This is the lower half of a small pod at a drone's tail. It houses the control receiver and carries that receiver's antenna outside, underneath, where metal doesn't shade it.

Measured from the rotor centre on the ground, y to the rear, z up, mm:
- two guard posts, 5.6 square, tops at z 19.5, with M2 threads at (±14.2, 60); the pod arrives from behind
- the guard's rear bar crosses under the pod from y 61.5 to 64.5, its top at z 13.2
- a cover of 22 × 21.6 outline, 3.2 corner radius and 1.2 wall, centred at (0, 65.7), meets this part at z 21; the same two screws hold both
- a circuit-board tongue, 13 wide, enters from the front with its underside at z 21 and a tuning module on that side, and eight thin wires pass below it
- receiver: 12 × 10, 3.2 high with its plug
- antenna: a 2.4 rod, 46 long, with a 6 × 3.6 hub; its lead ends in a 2.8 plug that must pass inside

A bad landing pushes up on the floor with 20 N. Make 20,000 yearly.

Radio has to pass and a landing has to be survived, so it is polycarbonate, injection moulded as a cup with 1.2 mm walls. The floor is at z 13.3, 0.1 mm above the guard's rear bar, and leaves 6.5 mm inside for the receiver and its wires. A mouth 13.6 mm wide at the front passes the wires under the tongue.

Ears 1.5 mm thick lie on the guard posts. Lugs below them meet the posts' rear faces, so the pod stops in line with its screws when it is slid on. Four pegs, 1.6 mm across, stand in the cover's inside corners and locate it.

The antenna snaps between two pairs of jaws, each jaw 1 mm thick with a 0.18 mm barb. Its hub rests on a collar 2 mm below the floor, with a 3.7 mm bore for the plug. The collar makes the jaws long enough: 4 mm to the barb gives 1.5 × 1 × 0.18/4² = 1.7% strain. With the hub against the floor it would be over 6%, and they would stay bent. The barbs can't leave a mould that only opens up and down, so two side cores, drawn out sideways along the antenna's line, must form the gaps between the jaws.

CAD program (build123d, mm):

```python
"""Pod base."""

import functools
from math import radians, sqrt, tan
from build123d import *

SIDES = (1, -1)
DRAFT = 1
M2_CLEAR = 2.2
REAR_POST = (14.2, 60)
REAR_POST_TOP = 19.5
REAR_POST_W = 5.6
REAR_POST_BEVEL = 1.4
POD_W = 22
POD_L = 21.6
POD_Y = 65.7
POD_WALL = 1.2
POD_Z = 13.3
POD_EAR_T = 1.5
POD_SEAM = REAR_POST_TOP + POD_EAR_T
POD_CORNER, POD_PEG_D, POD_PEG_H, POD_MOUTH_Z = 3.2, 1.6, 1.2, 17
TONGUE_X = 6.5
DIPOLE_D = 2.4
DIPOLE_Y = 72.4
COAX_HOLE = 3.7
CLIP_X, CLIP_W, CLIP_T, CLIP_BARB, CLIP_FILLET = 5.2, 3, 1, 0.18, 0.4
COLLAR_H, COLLAR_WALL = 2, 1  # stands the antenna off the pod's floor, so that the clips' jaws are long enough to spring
DIPOLE_TOP = POD_Z - COLLAR_H


def both(half):
    """A closed outline from its +x half."""
    return [*half, *[(-x, y) for x, y in reversed(half) if x]]


def pair(spot):
    return [(s * spot[0], spot[1]) for s in SIDES]


def outline(points, radius=0):
    with BuildSketch(mode=Mode.PRIVATE) as sketch:
        area = sum(a[0] * b[1] - a[1] * b[0] for a, b in zip(points, [*points[1:], points[0]]))
        Polygon(*(points if area > 0 else points[::-1]), align=None)
        if radius:
            fillet(sketch.vertices(), radius)
    return sketch.sketch


def across(points, x0, x1, radius=0):
    """A side profile (y, z), run from x0 to x1."""
    return Solid.extrude(Plane.YZ.offset(x0) * outline(points, radius).face(), (x1 - x0, 0, 0))


def tapered(sketch, z0, z1, angle=DRAFT):
    """A plan at z0, drawn up or down to z1 and narrowing on the way."""
    face = (Plane.XY.offset(z0) * sketch).face()
    body = Solid.extrude(face, (0, 0, z1 - z0))
    walls = [f for f in body.faces() if abs(f.normal_at().Z) < 0.5]
    return body.draft(walls, Plane((0, 0, z0), z_dir=(0, 0, z1 - z0)), angle)


def turned(points):
    """A profile (r, z), revolved about Z."""
    return Solid.revolve(Plane.XZ * outline(points).face(), 360, Axis.Z)


UP = (Align.CENTER, Align.CENTER, Align.MIN)


def bevelled(half_x, half_y):
    """The plan of a rear post, and of the ears that lie on the two."""
    c = REAR_POST_BEVEL
    return outline(both([(half_x - c, -half_y), (half_x, c - half_y), (half_x, half_y - c), (half_x - c, half_y)]), 0.6)


def pod_plan(inset=0):
    with BuildSketch(mode=Mode.PRIVATE) as plan:
        with Locations((0, POD_Y)):
            RectangleRounded(POD_W - 2 * inset, POD_L - 2 * inset, POD_CORNER - inset)
    return plan.sketch


def pod_ears(z):
    with BuildPart(mode=Mode.PRIVATE) as ears:
        with BuildSketch(Plane.XY.offset(z)):
            with Locations((0, REAR_POST[1])):
                add(bevelled(REAR_POST[0] + REAR_POST_W / 2 - 0.1, REAR_POST_W / 2 - 0.05))
            with Locations(pair(REAR_POST)):
                Circle(M2_CLEAR / 2, mode=Mode.SUBTRACT)
        extrude(amount=POD_EAR_T)
    return ears.part


POD_PEG_REACH = (POD_CORNER - POD_WALL - POD_PEG_D / 2 - 0.08) / sqrt(2)
POD_PEGS = [(sx * (POD_W / 2 - POD_CORNER + POD_PEG_REACH), POD_Y + sy * (POD_L / 2 - POD_CORNER + POD_PEG_REACH)) for sx in SIDES for sy in SIDES]


def pod_mouth():
    """Passes the tuning module and the pod's harness"""
    front = POD_Y - POD_L / 2
    return tapered(outline(both([(TONGUE_X + 0.3, front - 1), (TONGUE_X + 0.3, front + POD_WALL + 1)])), POD_SEAM, POD_MOUTH_Z)


def clip_arm(side):
    """One jaw of a clip for the control antenna, with a barb and its lead-in."""
    r, root, lean = DIPOLE_D / 2, COLLAR_H + 0.5, tan(radians(DRAFT))
    seat, tip = -r - 0.2, -r - 1.7
    jaw = [(r - lean * (root - seat), root), (r, seat), (r - CLIP_BARB, -r - 0.65), (r - CLIP_BARB, -r - 0.9), (r + 0.2, tip), (r + CLIP_T, tip), (r + CLIP_T + lean * (root - tip), root)]
    sides = tapered(outline(both([(CLIP_W / 2, DIPOLE_Y - DIPOLE_D - 1), (CLIP_W / 2, DIPOLE_Y + DIPOLE_D + 1)])), DIPOLE_TOP + root, DIPOLE_TOP + tip)
    return across([(DIPOLE_Y + side * y, DIPOLE_TOP + z) for y, z in jaw], -CLIP_W, CLIP_W) & sides


@functools.cache
def make_pod_base():
    """A cup for the radio receiver. It slides in under the tail board's tongue until two lugs meet the rear posts; four pegs locate the cap."""
    floor, stop = POD_Z + POD_WALL, REAR_POST[1] + REAR_POST_W / 2 - 0.12
    with BuildPart() as base:
        add(tapered(pod_plan(), POD_SEAM, POD_Z))
        fillet(base.edges().group_by(Axis.Z)[0], 1.5)
        add(pod_ears(REAR_POST_TOP))
        add(tapered(outline(both([(REAR_POST[0] + 1, stop), (REAR_POST[0] + 1, stop + POD_WALL)])), POD_SEAM, REAR_POST_TOP - 2))
        with BuildPart(mode=Mode.SUBTRACT) as room:
            add(tapered(pod_plan(POD_WALL), POD_SEAM, floor))
            fillet(room.edges().group_by(Axis.Z)[0], 0.5)
        add(pod_mouth(), mode=Mode.SUBTRACT)
        with Locations([(x, y, POD_SEAM) for x, y in POD_PEGS]):
            r = POD_PEG_D / 2
            add(turned([(0, floor - POD_SEAM - 0.1), (r + 0.42, floor - POD_SEAM - 0.1), (r + 0.3, 0), (r, 0), (r - 0.02, POD_PEG_H - 0.3), (r - 0.3, POD_PEG_H), (0, POD_PEG_H)]))
        with Locations(pair((CLIP_X, 0))):
            add([clip_arm(s) for s in SIDES])
        fillet([e for e in base.edges().filter_by(Axis.X) if abs(e.center().Z - POD_Z) < 0.01 and abs(e.center().Y - DIPOLE_Y) < DIPOLE_D / 2], CLIP_FILLET)
        with Locations((0, DIPOLE_Y, DIPOLE_TOP)):
            bore, rim, lean = COAX_HOLE / 2, COAX_HOLE / 2 + COLLAR_WALL, (floor - DIPOLE_TOP) * tan(radians(DRAFT))
            Cone(rim, rim + lean, floor - DIPOLE_TOP, align=UP)
            Cone(bore, bore + lean, floor - DIPOLE_TOP, align=UP, mode=Mode.SUBTRACT)
    return base.part


result = make_pod_base()
```
